At the end of its stroke, an air cylinder's piston slides over a hollow boss and traps air around it. This ring seals the piston to the boss, so that the air can only leave through a needle valve. When the piston starts back, supply air arrives through the boss and must get past the ring into the chamber.

It sits in a groove inside the piston, 12.6 mm in diameter and 3.15 mm wide, next to a 9.6 mm bore. The boss is 7.7 mm across where it first seals and grows to 8.1 mm at its root; its nose tapers to 6.9 mm.

The trapped air averages about 0.9 MPa, and the boss enters at up to 1 m/s, thousands of times a day. Greased, 5 to 60 °C. We need 20,000 a year.

The ring has to seal one way and leak the other, which calls for a lip and not an O-ring. I mould it in NBR, which suits greased air at these temperatures, and part the mould at the edges of the lips.

The inner lip is 7.3 mm across when free. The boss's 6.9 mm nose enters without touching, and the 7.7 mm stem then stretches the lip by 0.2 mm on each side. The hollow between inner and outer lip faces the chamber, so trapped air presses both lips home. Supply air from behind folds the inner lip open and gets past.

The outer lip stands 0.3 mm proud of the groove all round and seals there. The ring is 2.9 mm wide in the 3.15 mm groove. Its heel is 8.8 mm inside, clear of the boss, so only the lip rubs.

CAD program (build123d, mm):

```python
"""Cushion seal. Its lip grips the boss against the trapped air, and lets the supply past on the way out; drawn free."""

from build123d import *

BOSS_D = 8
CUSHION_GROOVE_W = 3.15
CUSHION_GROOVE_D = 12.6
CUSHION_LIP_Z = 2.4


def outline(corners):
    """A closed outline through (u, v) or (u, v, corner radius)."""
    with BuildSketch() as sketch:
        Polygon(*[corner[:2] for corner in corners], align=None)
        for u, v, radius in (corner for corner in corners if len(corner) == 3):
            fillet(sketch.vertices().sort_by_distance((u, v, 0))[0], radius)
    return sketch.sketch


outer, lip, width = CUSHION_GROOVE_D / 2, BOSS_D / 2 - 0.35, CUSHION_GROOVE_W - 0.25
with BuildPart() as seal:
    revolve(Plane.XZ * outline([
        (BOSS_D / 2 + 0.4, 0), (outer, 0), (outer + 0.3, CUSHION_LIP_Z), (outer - 0.1, width), (outer - 0.8, width), (outer - 1, 1.4),
        (BOSS_D / 2 + 0.9, 1.4), (lip + 0.9, width), (lip + 0.4, width), (lip, CUSHION_LIP_Z),
    ]), Axis.Z)

result = seal.part
```
